Four of these carry 32 A each from a 6 mm² wire to a 6 mm plug pin in an industrial socket, with a temperature rise of no more than 50 K. Measured back from the socket's mouth, the part is caught between a shoulder at 10.2 mm, where its nose enters an 8.5 mm seat, and a floor at 69 mm, and its rear 20 mm stand in a bore that narrows from 10.8 to 10.4 mm; the pin may reach 46 mm deep. A spring band 6 mm wide and 7.56 mm inside will close it on the pin, starting 3 mm behind its nose, while the wire, in a ferrule 3.5 mm thick and 18 mm long, comes through a 6.4 mm hole in the floor, 1.5 mm off the axis, and is clamped by M4 screws through a side slot that ends 16 mm from the floor. The yearly need is 120,000.

One end has to grip a pin and the other a wire, so the part is a single turned piece with no joint between them. Brass C360 cuts cleanly and conducts well, and nickel plating keeps the contact faces from tarnishing.

It is 58.5 mm long, which leaves 0.3 mm of end play. The pin bore is 6.2 mm, so it clears the pin and only the fingers grip. Two crossed slits, 0.8 mm wide and 22 mm long, make four of them. A groove 0.2 mm deep keeps the band in place. At that groove about 12.9 mm² of brass is left, and 32 / 12.9 = 2.5 A/mm².

The rear is thickened to 10 mm for the clamp. Its 4.5 mm wire bore lies 1.5 mm off centre, away from the screws, which gives them 4.25 mm of thread; a central bore would leave 2.75 mm. Two M4 screws, 8.5 mm apart, hold the ferrule.

The part in FreeCAD (millimetres):

```python
"""Contact sleeve. The bore clears the pin; only the fingers grip it, closed by the band.
z = 0 is the rear end, on the floor 69 mm behind the socket's mouth; z rises toward the nose."""

from math import radians, tan
import FreeCAD as App
import Part
from FreeCAD import Vector

DEPTH = 46
PHASE_PIN = 6
SLEEVE_END, TUBE_WALL, BARREL_WALL, BARREL_L, SLIT_W, SLIT_L = -69, 1, 2, 27, 0.8, 22
PHASE_SUNK, EARTH_SUNK, PIN_PLAY = 10.5, 2.8, 0.2
PIN_FLOOR = -SLEEVE_END - DEPTH - 0.5
WIRE_BORE = 4.5
WIRE_DEPTH = 17
WIRE_OFFSET = 1.5
CLAMP_ZS = (4.5, 13)
BAND_W = 6
BAND_BACK = 9
BAND_SUNK = 0.2


def sleeve_length(pin):
    """The earth sleeve stands forward, so that it mates first and parts last."""
    return -SLEEVE_END - (PHASE_SUNK if pin == PHASE_PIN else EARTH_SUNK)


pin = PHASE_PIN

mouth, r = sleeve_length(pin), (pin + PIN_PLAY) / 2
groove, tube, barrel = mouth - BAND_BACK - 0.1, pin / 2 + TUBE_WALL, pin / 2 + BARREL_WALL
groove_top = groove + BAND_W + 0.2

points = [(0, 0), (barrel, 0), (barrel, BARREL_L - 1), (tube, BARREL_L),
          (tube, groove), (tube - BAND_SUNK, groove), (tube - BAND_SUNK, groove_top), (tube, groove_top),
          (tube, mouth), (r + 0.5, mouth), (r, mouth - 0.5), (r, PIN_FLOOR),
          (0, PIN_FLOOR - r * tan(radians(20))), (0, 0)]
profile = Part.Face(Part.makePolygon([Vector(x, 0, z) for x, z in points]))
sleeve = profile.revolve(Vector(0, 0, 0), Vector(0, 0, 1), 360)

slit = Part.makeBox(3 * tube, SLIT_W, SLIT_L, Vector(-1.5 * tube, -SLIT_W / 2, mouth - SLIT_L))
for angle in (0, 90):
    sleeve = sleeve.cut(slit.rotated(Vector(0, 0, 0), Vector(0, 0, 1), angle))

sleeve = sleeve.cut(Part.makeCylinder(WIRE_BORE / 2, WIRE_DEPTH, Vector(-WIRE_OFFSET, 0, 0)))
for z in CLAMP_ZS:
    sleeve = sleeve.cut(Part.makeCylinder(2, 10, Vector(-WIRE_OFFSET, 0, z), Vector(1, 0, 0)))  # M4

result = sleeve.removeSplitter()
Part.show(result)
```
